This is the upper frame plate of a six-rotor drone. It closes the frame over the arm clamps and ties the six arm roots together. The datum is its centre, with arms every 60° from +x and the nose toward −y. A power module, 40 × 26 mm, lies on the lower plate at the nose, centred at y = −132.

Each arm lies in two clamp blocks, 79 and 140 mm from the centre. M3 screws enter each block 31 mm either side of the arm. The clamps' own screws, 23.5 mm either side, must stay reachable with a key. One M3 retaining screw per arm enters on its centre line at 79 mm. Leg screws underneath, at x = ±98.2, y = ±66 and x = ±114.2, y = ±49.5 and ±82.5, need a key from above too.

Leave the middle open for wiring to a radius of about 70 mm. A separate twelve-sided centre plate, 71.4 mm from its middle to each flat, lies in this opening at the same height. An antenna with a compass sits on top at y = 109, held by adhesive tape over four M3 clearance holes in a 26 mm square. The cover's walls stand 157 mm out at the arms.

At full thrust an arm pushes its outer block up with 1,030 N and pulls its inner one down with 930 N. Dust and damp get in. Yearly need: 1,500.

All the interfaces lie in one plane, so this is a flat plate routed and drilled from sheet. I choose 2 mm G10: it does not corrode in fertiliser dust, and it disturbs neither the antenna nor the compass.

The rim reaches 148 mm at each arm, which leaves at least 4.8 mm of material round the outer screw holes. Between the arms it is cut back to 134 mm, and to 120 mm at the nose. One leg screw of each three then lies outside the rim, and the other two get 5 mm key holes. The clamp screws get the same holes, with a 3.3 mm web to the next screw.

The middle opening has twelve sides, turned so that a flat faces each arm at 72.4 mm. That leaves 4.9 mm beside the retaining screw, and a gap of 1 mm round the centre plate. Corners are rounded to 5 mm, which suits the router and avoids sharp notches.

The model, in CadQuery:

```python
"""Ring plate."""

import math
import cadquery as cq

SIDES = (1, -1)
CLEAR = {3: 3.4, 4: 4.5, 5: 5.5, 6: 6.6}
ARM_Z = 486
ARM_ANGLES = range(0, 360, 60)
PLATE_T, DECK = 2, 23
RING_R, RING_LOBE, RING_NOTCH, NOSE_NOTCH, BAY_R = 148, 37, 134, 120, 75
DOUBLER_T = 3.04
SADDLE_AT = (79, 140)
SADDLE_SCREW_Y = 31
CLAMP_SCREW_Y = 23.5
ANTENNA_Y = 109
SKID_X = 276
SKID_Z = 19
LEG_Y = 66
SPLAY = 20
LEG_TOP = (ARM_Z - DECK - PLATE_T - DOUBLER_T - SKID_Z) / math.cos(math.radians(SPLAY))
LEG_SCREWS = [(-18, 0), (-2, 16.5), (-2, -16.5)]


def polar(r, angle, across=0):
    c, s = math.cos(math.radians(angle)), math.sin(math.radians(angle))
    return (r * c - across * s, r * s + across * c)


def outline(points, thickness, radius):
    """A plate of straight sides, with its corners rounded."""
    return cq.Workplane("XY").polyline(points).close().extrude(thickness).edges("|Z").fillet(radius)


SADDLE_SCREWS = [polar(r, a, y * SADDLE_SCREW_Y) for a in ARM_ANGLES for r in SADDLE_AT for y in SIDES]
LEG_TOP_X = SKID_X - LEG_TOP * math.sin(math.radians(SPLAY))
SOCKET_SCREWS = [(x * (LEG_TOP_X + u), y * LEG_Y + v) for x in SIDES for y in SIDES for u, v in LEG_SCREWS]
BAY = [polar(BAY_R, a) for a in range(15, 360, 30)]

notches = {a: NOSE_NOTCH if a + 30 == 270 else RING_NOTCH for a in ARM_ANGLES}
rim = [p for a, notch in notches.items() for p in (polar(RING_R, a, -RING_LOBE), polar(RING_R, a, RING_LOBE), polar(notch, a + 30, -24),
                                                   polar(notch, a + 30, 24))]
key_holes = [polar(r, a, y * CLAMP_SCREW_Y) for a in ARM_ANGLES for r in SADDLE_AT for y in SIDES]
key_holes += [p for p in SOCKET_SCREWS if math.hypot(*p) < RING_NOTCH]

plate = (
    outline(rim, PLATE_T, radius=5)
    .cut(outline(BAY, PLATE_T, radius=5))
    .faces(">Z")
    .workplane(origin=(0, 0, 0))
    .pushPoints(SADDLE_SCREWS)
    .hole(CLEAR[3])
    .pushPoints(key_holes)
    .hole(2 * 2.5)
    .polarArray(SADDLE_AT[0], 0, 360, len(ARM_ANGLES))
    .hole(CLEAR[3])
    .center(0, ANTENNA_Y)
    .rarray(26, 26, 2, 2)
    .hole(CLEAR[3])
)

result = plate
```
